- Job: closes the cell bay under a toy car and keeps three AA cells in place.
- Datum: middle of the bay's opening, on the underside of the car's floor; up is into the car.
- Opening: 57.2 mm across the car, 44.3 mm along it.
- Cells lie across the car, axes 8.5 above the datum, 14.5 apart, at most 14.5 in diameter, 23 g each.
- Rear edge: two slots through the 1.5 mm floor and the foot of the bay's wall, 3.4 high, 12 either side of the middle, 6.6 wide, from 21.75 to 23.75 behind the datum.
- Front: a 5.8 mm boss, 27.25 ahead, its face 1.7 up. An M2 thread starts 3.2 deeper, behind a 3.4 bore. The floor is open round the boss, from 23.7 to 30.7 ahead and 8 either side of the middle.
- The ground is 4.5 below the datum.
- Opens only with a screwdriver; the fastener must stay with the door.
- Indoor use, drops by children. 100,000 a year.

The ground is close, so the door is a flat 1.5 mm plate that leaves 3 mm of clearance. It is moulded in ABS and laps the opening by at least 1 mm all round.

Two 6 mm wide tabs step up through the slots and reach 1.5 mm over the floor behind them, with 0.2 mm of play. One screw in front is then enough.

That screw is an M2 x 8 with its shank waisted to 1.5 mm. Its thread is turned once through a 1.8 mm neck and cannot fall back out. A cup 3.2 mm high sinks the 1.6 mm head by 0.2 mm, so it does not scrape, and bears on the boss. A 7 mm wide tongue carries the cup.

Two ribs, 1.25 mm high, reach just up to the largest cell and limit the play of smaller ones.

The model, in CadQuery:

```python
"""Battery door, in its place in the car: z = 0 is the ground, -y is ahead, and the brief's datum lies at (0, 10.25, 4.5)."""

from math import radians, tan
import cadquery as cq

WALL = 1.5
DRAFT = 0.8
DOOR_CUP, DOOR_NECK, NECK_BORE = 3.2, 1.4, 1.8  # a cell door's cup for its screw; the waist is captive in the neck
FLOOR = 4.5
BAY_X, BAY_Y = 28.6, (-11.9, 32.4)
CELL_D = 14.3
CELL_Z = 13
DOOR_SCREW, DOOR_TABS = (0, -17), (-12, 12)


def box(x0, x1, y0, y1, z0, z1):
    return cq.Workplane("XY", origin=(x0, y0, z0)).box(x1 - x0, y1 - y0, z1 - z0, centered=False)


def strip(y0, y1, width, z0, z1):
    """A bar along y from y0 to y1 with nearly full round ends."""
    half = width / 2
    return box(-half, half, y0 - half, y1 + half, z0, z1).edges("|Z").fillet(0.9 * half)


def fin(profile, x0, x1, parting):
    """A plate with that side profile (y, z), x0 to x1 thick at the parting and drafted upward from it."""
    high = max(p[1] for p in profile) + 1
    lean = (high - parting) * tan(radians(0.6))
    section = [(x0, parting), (x1, parting), (x1 - lean, high), (x0 + lean, high)]
    plate = cq.Workplane("YZ", origin=(x0 - 1, 0, 0)).polyline(profile).close().extrude(x1 - x0 + 2)
    return plate.intersect(cq.Workplane("XZ").polyline(section).close().extrude(200, both=True))


def door_cup(door, at, z):
    """Sinks the screw's head in a door whose outside is at z. The thread is turned through the neck once, and then keeps the screw in it."""
    outside = cq.Workplane("XY", origin=(*at, z))
    return (
        door.union(outside.circle(6.6 / 2).extrude(DOOR_CUP, taper=DRAFT))
        .cut(outside.circle(4.5 / 2).extrude(DOOR_CUP - DOOR_NECK))
        .cut(outside.circle(NECK_BORE / 2).extrude(DOOR_CUP))
    )


def door_tabs(door, xs, y, z):
    """Tabs that step up from a door's edge at y and reach over the floor."""
    profile = [
        (y - 1.5, z - WALL),
        (y, z - WALL),
        (y, z + WALL + 0.2),
        (y + 1.9, z + WALL + 0.2),
        (y + 1.9, z + 2.9),
        (y - 1.3, z + 2.9),
    ]
    for x in xs:
        door = door.union(fin(profile, x - 3, x + 3, z - WALL))
    return door


door = box(-BAY_X - 1, BAY_X + 1, BAY_Y[0] - 1, BAY_Y[1] + 1.2, FLOOR - WALL, FLOOR).edges("|Z").fillet(1)
door = door.union(strip(DOOR_SCREW[1], BAY_Y[0] + 2, 7, FLOOR - WALL, FLOOR))
door = door_tabs(door, DOOR_TABS, BAY_Y[1] + 1.2, FLOOR)
door = door.union(
    cq.Workplane("XY", origin=(0, sum(BAY_Y) / 2, FLOOR))
    .pushPoints([(-17, 0), (17, 0)])
    .rect(1.2, 34)
    .extrude(CELL_Z - CELL_D / 2 - 0.1 - FLOOR)
)
door = door_cup(door, DOOR_SCREW, FLOOR - WALL)

result = door
```
